A small camera on top of a driverless truck looks forward and down at the floor ahead. It needs a bracket from the steel shelf behind it.

Datum: the shelf's front edge, on its underside; forward and up are positive.
- The shelf is 8 mm thick, with two M5 threads for this bracket, 23 and 48 mm behind the edge.
- A plastic cover stands on the shelf, with its front wall rising from the edge to 100 mm. The bracket must not touch it.
- The camera weighs 220 g, and is 52 mm in diameter and 72 long. Its back takes two M4 screws, 24 mm apart, one above the other up the slope. Its 6 mm lead comes out of the back too, 20 mm to one side of the middle, and must stay free. The middle of its back belongs 52 mm forward and 74 up, facing 45° down.
- Someone may knock the camera with 100 N, and its aim must survive.
- Allow 60 mm of width.
- 300 a year.

The bracket has to start under the shelf, come round its edge, clear the cover and end on a 45° seat. A strip with two folds does all of that: S355, 5 mm thick and 30 wide, laser-cut and folded with 8 mm inside radii.

The foot lies flat under the shelf on two M5 screws in line. The strip then rises 8.5 mm in front of the edge, so it stays off the cover, and leans forward at 45°. The camera screws onto the lower face of that last leg through two 4.5 mm holes, centred 56 mm along from the fold. Its 26 mm radius stays clear of the upright, and its lead passes the strip's edge with 2 mm to spare.

The worst 100 N knock comes down on the camera's front end, 145 mm ahead of the first screw hole, and bends the strip there: 14,500 / 102 = 142 MPa. That is under half of yield, so the strip springs back and the aim holds. It is powder-coated.

CAD program (build123d, mm):

```python
"""Camera arm. Forward is -x and up is +z; the shelf's front edge, on its underside, is at x = -528, z = 1840, and the strip's middle is y = 0."""

import math
from build123d import *

SIDES = (-1, 1)
CLEAR = {3: 3.4, 4: 4.5, 5: 5.5, 6: 6.6, 8: 9, 10: 11, 12: 13.5, 16: 17.5}  # ISO 273, medium
BRACKET_T = 8
SHELF_Z = 1848
CAMERA_Y, CAMERA_KNEE, CAMERA_ARM_T, CAMERA_REACH = 250, (-539, 1876), 5, 56
CAMERA_ARM_SCREWS, CAMERA_SCREWS = [(-480, 0), (-505, 0)], [(s * 12, 0) for s in SIDES]


def folded(path, t, radius):
    """The section of a sheet that is bent along this centre line."""
    with BuildSketch() as sketch:
        with BuildLine():
            FilletPolyline(*path, radius=radius + t / 2)
        trace(line_width=t)
    return sketch.sketch


def span(size, middle=0):
    return middle - size / 2, middle + size / 2


def pad(sketch, z, plane=Plane.XY, mode=Mode.ADD):
    extrude(plane.offset(z[0]) * sketch, z[1] - z[0], dir=plane.z_dir, mode=mode)


def boss(d, z, points=((0, 0),), plane=Plane.XY, mode=Mode.ADD):
    with Locations(*[plane.location * Pos(x, y, sum(z) / 2) for x, y in points]):
        Cylinder(d / 2, abs(z[1] - z[0]), mode=mode)


def holes(d, z, points=((0, 0),), plane=Plane.XY):
    boss(d, z, points, plane, Mode.SUBTRACT)


CAMERA = Pos(CAMERA_KNEE[0], CAMERA_Y, CAMERA_KNEE[1]) * Rot(0, -135, 0) * Pos(CAMERA_REACH, 0, CAMERA_ARM_T / 2)

x, z = CAMERA_KNEE
foot, reach = SHELF_Z - BRACKET_T - CAMERA_ARM_T / 2, (CAMERA_REACH + 22) * math.sqrt(0.5)
with BuildPart() as arm:
    pad(folded([(x + 68, foot), (x, foot), (x, z), (x - reach, z + reach)], CAMERA_ARM_T, 8), span(30), Plane.XZ)
    holes(CLEAR[5], span(CAMERA_ARM_T, foot), CAMERA_ARM_SCREWS)
    holes(CLEAR[4], (-CAMERA_ARM_T, 0), CAMERA_SCREWS, Plane(Pos(0, -CAMERA_Y, 0) * CAMERA))

result = arm.part
```
